A hand-emptied dust cup on a small vacuum leaks unless the joint at its mouth is sealed. The fixed side ends in a flat lip 3.5 mm wide. The lip's outer outline is a rectangle of 119.2 × 83.2 mm with corners of 30.6 mm radius.

When the cup is shut, its ledge stops 2 mm from that lip, and the gap can vary by a few tenths because both sides are rough plastic. The ledge is a little wider than the lip on both sides. Students close the cup with one hand against a light catch, so the seal must not push back hard. It stays on the fixed side when the cup comes off, and it meets fine dust at room temperature. Ten robots a year take one each.

The gap varies, the surfaces are rough and the closing force must be small, so I want something soft with plenty of travel. Solid rubber would need far more force for the same squeeze. Foam sheet 3 mm thick goes down by a third, to 2 mm, and a few tenths more or less still leave it pressed all round.

It is a closed ring, laser-cut in one piece, so there is no joint to leak at a corner. The outline follows the lip exactly: 119.2 × 83.2 mm outside and 112.2 × 76.2 mm inside, a band 3.5 mm wide. A wider band would push back harder and stick out past the lip, where the cup could catch it. Glue holds it to the lip.

CAD program (FreeCAD, mm):

```python
"""Cup seal."""

import FreeCAD as App
import Part
from FreeCAD import Vector

SHELL = 2.4
SEAM_SECTION = (90, -100, 26, 34)  # width, back, front, corner radius
LIP_WALL = 4
SHROUD_PLAY = 0.5
GASKET_T = 3


def section(width, back, front, radius, inset=0):
    block = Part.makeBox(
        front - back - 2 * inset,
        width - 2 * inset,
        GASKET_T,
        Vector(back + inset, -width / 2 + inset, 0),
    )
    corners = [e for e in block.Edges if e.BoundBox.ZLength > GASKET_T / 2]
    return block.makeFillet(radius - inset, corners)


outer = section(*SEAM_SECTION, SHELL + 2 * SHROUD_PLAY)
inner = section(*SEAM_SECTION, SHELL + SHROUD_PLAY + LIP_WALL)
piece = outer.cut(inner)

result = piece
Part.show(result)
```
